- Backbone of an inspection head on a robot: camera, lights and cable bracket all fix to it, and it must return to the same place after removal.
- Datum: the tool axis on the adapter's front face; x runs up along the camera's line of sight, y sideways.
- Adapter: 60 mm wide, reaching up to x = 70. M5 threads at x = 30 and 62, y = ±23; two 4 mm dowels at x = 46, y = ±23, standing 8 mm proud.
- Camera: in front, on a 20.5 mm spacer, with M3 threads at x = 56 and 78, y = ±10. Its screws come from behind.
- Light shelf: butts against the lower end at x = -40, with two M5 screws at y = ±20. Shelf and lights weigh 1.1 kg, centred about 45 mm in front of the datum.
- Cable bracket: on the back, two M5 screws at x = 82, y = ±23.
- 500 a year.

Camera and lights must keep their line, so one stiff bar carries them all: 6061-T6 flat, 132 x 60 x 10 mm, milled and black anodised.

Repeatable mounting comes from the dowels. One enters a round 4 mm hole. The other enters a slot that points at the first, so the rail can't turn, and small errors in the dowels' spacing don't jam it. Four 5.5 mm holes beside them pass the M5 screws.

The camera's screws come from the back, where adapter and bracket lie flat against the rail. Their heads therefore sink into counterbores 5.2 mm deep.

The 10 mm thickness suits the shelf, whose two M5 threads go into the end face with 2.5 mm of metal on each side. The hanging lights pull on them with about 1.1 x 9.81 x 45 / 5 = 97 N together, which is little. Two M5 threads near the top hold the cable bracket.

The part in FreeCAD (millimetres):

```python
"""Camera rail."""

import FreeCAD as App
import Part
from FreeCAD import Vector

SLOT_PLAY, SLOT_TRAVEL = 0.02, 0.6  # a dowel's room across its slot and along it
RAIL_W, RAIL_T, RAIL_LOW, RAIL_TOP = 60, 10, -40, 92
RAIL_SIDE = 23
RAIL_DOWEL = 4
RAIL_SLOT_ANGLE = 90
RAIL_HOLES, RAIL_DOWELS, STAY_HOLES = ([(x, y) for x in xs for y in (-RAIL_SIDE, RAIL_SIDE)] for xs in ((30, 62), (46,), (82,)))  # clear of light and lens
CAMERA_X = 48
CAMERA_HOLES = [(x, y) for x in (8, 30) for y in (-10, 10)]
RAIL_SCREW, CAMERA_SINK = 20, 5.2
METRIC = {2.5: (0.45, 2.9, 4.5, 5, 2), 3: (0.5, 3.4, 5.5, 6.2, 2.5), 4: (0.7, 4.5, 7, 7.5, 3), 5: (0.8, 5.5, 8.5, 9.5, 4), 6: (1, 6.6, 10, 11, 5), 8: (1.25, 9, 13, 15, 6)}
DOWN = Vector(0, 0, -1)
UP = Vector(0, 0, 1)


def drilled_depth(m, depth, run_out=3):
    return depth + run_out * METRIC[m][0]


def tapped(m, depth, point, direction, run_out=3):
    """A blind thread from a point along a direction, with the tap drill's run-out."""
    return [Part.makeCylinder(m / 2, depth, point, direction),
            Part.makeCylinder((m - METRIC[m][0]) / 2, drilled_depth(m, depth, run_out), point, direction)]


def bored(d, depth, point, direction=DOWN):
    return Part.makeCylinder(d / 2, depth, point, direction)


def slotted(d, depth, point, angle=0):
    """A slot down from a point: its flanks hold a dowel of diameter d, and its length takes up the scatter of the dowel's place."""
    r, h = (d + SLOT_PLAY) / 2, SLOT_TRAVEL / 2
    outline = Part.Wire([
        Part.LineSegment(Vector(-h, -r, 0), Vector(h, -r, 0)).toShape(),
        Part.Arc(Vector(h, -r, 0), Vector(h + r, 0, 0), Vector(h, r, 0)).toShape(),
        Part.LineSegment(Vector(h, r, 0), Vector(-h, r, 0)).toShape(),
        Part.Arc(Vector(-h, r, 0), Vector(-h - r, 0, 0), Vector(-h, -r, 0)).toShape(),
    ])
    slot = Part.Face(outline).extrude(DOWN * depth)
    slot.Placement = App.Placement(point, App.Rotation(UP, angle))
    return slot


def camera_holes(z):
    return [Vector(CAMERA_X + x, y, z) for x, y in CAMERA_HOLES]


rail = Part.makeBox(RAIL_TOP - RAIL_LOW, RAIL_W, RAIL_T, Vector(RAIL_LOW, -RAIL_W / 2, 0))

cuts = []
for d, holes in (METRIC[5][1], RAIL_HOLES), (RAIL_DOWEL, RAIL_DOWELS[:1]), (5, STAY_HOLES):
    cuts += [bored(d, RAIL_T, Vector(x, y, RAIL_T)) for x, y in holes]
cuts.append(slotted(RAIL_DOWEL, RAIL_T, Vector(*RAIL_DOWELS[1], RAIL_T), RAIL_SLOT_ANGLE))  # points at the first dowel
for p in camera_holes(0):
    cuts.append(bored(METRIC[3][1], RAIL_T, p, UP))
    cuts.append(bored(METRIC[3][3], CAMERA_SINK, p, UP))
for y in (-RAIL_SCREW, RAIL_SCREW):
    cuts += tapped(5, 10, Vector(RAIL_LOW, y, RAIL_T / 2), Vector(1, 0, 0))

result = rail.cut(cuts).removeSplitter()
Part.show(result)
```
